Please design the front cap that joins a dental syringe's barrel, cartridge and needle. Measure forward from the barrel's flat shoulder, on one axis.

- Barrel: M10.5 x 0.5 outside thread on a spigot reaching 4.5 mm, plain for the first 1 mm. The cap seats on the shoulder.
- Cartridge: crimped cap 7.9 mm across, front face at 9.1 mm. It pushes forward with up to 400 N, and the cap must take 800 N without lasting set.
- Needle: ISO 21533 inch thread, 5.406 to 5.486 mm across, 40 per inch, 55 degrees. Hub socket 5 mm deep; needle 0.65 mm thick; rear point at least 9 mm long from the socket's bottom. It must reach 2.4 mm past the cartridge's face.

Stay within 14 mm across. Wet gloved fingers tighten it to 300 N mm. It is brushed, rinsed and sterilised at up to 180 °C, and must drain. We need 5,000 a year, cheaply.

The needle's reach sets the floor between cartridge and nose. With a 5.1 mm nose, a 1.2 mm floor leaves 9 - 6.3 = 2.7 mm. Loaded 1 mm inside the 8.2 mm recess, that floor sees about 129 MPa at 800 N, so I need a metal that yields near 190 MPa and survives sterilising: stainless steel 303, which also cuts freely.

At 5,000 a year I turn it from bar in one piece, without a mould to pay off. The needle thread ends in a 4.0 mm neck, where the tool runs out. Inside, a 10.6 mm pilot clears the spigot's plain root, and a run-out of the same size ends the barrel thread. A 45 degree cone then leads the cartridge into its recess. Sloped thread ends, rounded corners and a 2.55 mm through bore let water out and a brush in.

Wet gloves need teeth, so the 12.7 mm grip has a rolled straight knurl, 0.25 mm deep, with 0.8 mm of wall left beneath it.

CAD program (CadQuery, mm):

```python
"""Barrel cap."""

from math import radians, sin, tan
import cadquery as cq

GRIP_D = 12.7
BODY_H = 10.3
SHOULDER_D = 10.8
RIM_CHAMFER = 0.3  # under the teeth
TEETH = 41
TOOTH_DEPTH = 0.25
VALLEY_ANGLE = 105
VALLEY_R = 0.45
NOSE_H = 5.1
NOSE_D = 5.45
NOSE_PITCH = 25.4 / 40
NOSE_ANGLE = 55
NOSE_DEPTH = 0.64 * NOSE_PITCH
NOSE_ROOT_W = NOSE_PITCH / 6  # Whitworth's rounded root and crest as flats
TIP_D = 4.0
NECK_D = 4.0
NECK_H = 1.7
NECK_R = 0.2
BORE_D = 2.55  # one size right through
MOUTH_D = 3.4
BARREL_D, BARREL_PITCH = 10.5, 0.5  # barrel thread M10.5 x 0.5
CLEAR_D = 10.6  # plain pilot before the thread, and run-out behind it
PILOT_H, THREAD_H, RUN_OUT_H = 1.2, 3.8, 1.0  # from the rim inward
RAMP_ANGLE = 30  # both ends of the thread slope, so that they drain and a brush follows them
ENTRY_CHAMFER = 0.15
SEAT_D = 8.2  # seat for an ISO 11499 cartridge's crimped cap, about 7.9 across
FLOOR_H = 1.2  # ISO 7885's shortest rear point, 9 long, reaches 2.7 past the floor, through the diaphragm
CORNER_R = 0.4  # inside corners
EDGE_BREAK = 0.2  # rear mouth of the bore
HEIGHT = BODY_H + NOSE_H
NECK_TOP = BODY_H + NECK_H
SHOULDER_CHAMFER = (GRIP_D - SHOULDER_D) / 2
TIP_CHAMFER = (NOSE_D - TIP_D) / 2
NECK_CHAMFER = (NOSE_D - NECK_D) / 2
MINOR_D = BARREL_D - BARREL_PITCH
RAMP_H = (CLEAR_D - MINOR_D) / 2 / tan(radians(RAMP_ANGLE))
THREAD_TOP = PILOT_H + THREAD_H
SOCKET_H = THREAD_TOP + RUN_OUT_H
SEAT_Z = SOCKET_H + (CLEAR_D - SEAT_D) / 2
FLOOR_Z = BODY_H - FLOOR_H


def thread_groove():
    """One right-hand turn of the needle thread's groove."""
    root, depth = NOSE_D / 2 - NOSE_DEPTH, NOSE_DEPTH + 0.05
    half = NOSE_ROOT_W / 2 + depth * tan(radians(NOSE_ANGLE / 2))
    path = cq.Wire.makeHelix(NOSE_PITCH, NOSE_PITCH, root)
    return (
        cq.Workplane("XZ")
        .polyline([(root, -NOSE_ROOT_W / 2), (root + depth, -half), (root + depth, half), (root, NOSE_ROOT_W / 2)])
        .close()
        .sweep(path, isFrenet=True)
    )


def knurl_valley():
    """The section of one valley of the knurl, on the x axis."""
    half = radians(VALLEY_ANGLE / 2)
    apex = GRIP_D / 2 - TOOTH_DEPTH + VALLEY_R - VALLEY_R / sin(half)
    width = (GRIP_D / 2 - apex) * tan(half)
    return (
        cq.Sketch()
        .polygon([(apex, 0), (GRIP_D / 2, -width), (GRIP_D / 2, width), (apex, 0)])
        .vertices("<X")
        .fillet(VALLEY_R)
        .reset()
    )


groove, valley = thread_groove(), knurl_valley()

# Grip, shoulder, neck and nose
outside = (
    cq.Sketch()
    .polygon([
        (0, 0), (GRIP_D / 2 - RIM_CHAMFER, 0), (GRIP_D / 2, RIM_CHAMFER),
        (GRIP_D / 2, BODY_H - SHOULDER_CHAMFER), (SHOULDER_D / 2, BODY_H),
        (NECK_D / 2, BODY_H), (NECK_D / 2, NECK_TOP), (NOSE_D / 2, NECK_TOP + NECK_CHAMFER),
        (NOSE_D / 2, HEIGHT - TIP_CHAMFER), (TIP_D / 2, HEIGHT), (0, HEIGHT), (0, 0),
    ])
    .vertices(cq.selectors.NearestToPointSelector((NECK_D / 2, BODY_H, 0)))
    .fillet(NECK_R)
    .reset()
)
cap = cq.Workplane("XZ").placeSketch(outside).revolve(360, (0, 0, 0), (0, 1, 0))

# Pilot, core of the barrel thread, run-out, and the cone that leads the cartridge into its seat
inside = cq.Sketch().polygon([
    (0, 0), (CLEAR_D / 2 + ENTRY_CHAMFER, 0), (CLEAR_D / 2, ENTRY_CHAMFER), (CLEAR_D / 2, PILOT_H),
    (MINOR_D / 2, PILOT_H + RAMP_H), (MINOR_D / 2, THREAD_TOP - RAMP_H), (CLEAR_D / 2, THREAD_TOP),
    (CLEAR_D / 2, SOCKET_H), (SEAT_D / 2, SEAT_Z), (SEAT_D / 2, FLOOR_Z), (0, FLOOR_Z), (0, 0),
])
corners = [(CLEAR_D / 2, PILOT_H), (CLEAR_D / 2, THREAD_TOP), (CLEAR_D / 2, SOCKET_H), (SEAT_D / 2, FLOOR_Z)]
for x, z in corners:
    inside = inside.vertices(cq.selectors.NearestToPointSelector((x, z, 0))).fillet(CORNER_R).reset()
cap = cap.cut(cq.Workplane("XZ").placeSketch(inside).revolve(360, (0, 0, 0), (0, 1, 0)))

# Barrel thread, plain at its major diameter
cap = cap.cut(cq.Workplane("XY", origin=(0, 0, PILOT_H)).circle(BARREL_D / 2).extrude(THREAD_H))

# Needle passage
cap = cap.faces(">Z").workplane().cskHole(BORE_D, MOUTH_D, 90)
cap = cap.edges(
    cq.selectors.BoxSelector(
        (-BORE_D, -BORE_D, FLOOR_Z - 0.1), (BORE_D, BORE_D, FLOOR_Z + 0.1), boundingbox=True
    )
).chamfer(EDGE_BREAK)

for turn in range(round((HEIGHT - NECK_TOP) / NOSE_PITCH) + 1):
    cap = cap.cut(groove.translate((0, 0, NECK_TOP + turn * NOSE_PITCH)))

# Knurl
cutter = cq.Workplane("XY").placeSketch(valley).extrude(BODY_H).val()
knurl = cq.Workplane("XY").polarArray(0, 0, 360, TEETH).eachpoint(lambda loc: cutter.moved(loc))
cap = cap.cut(knurl)

result = cap
```
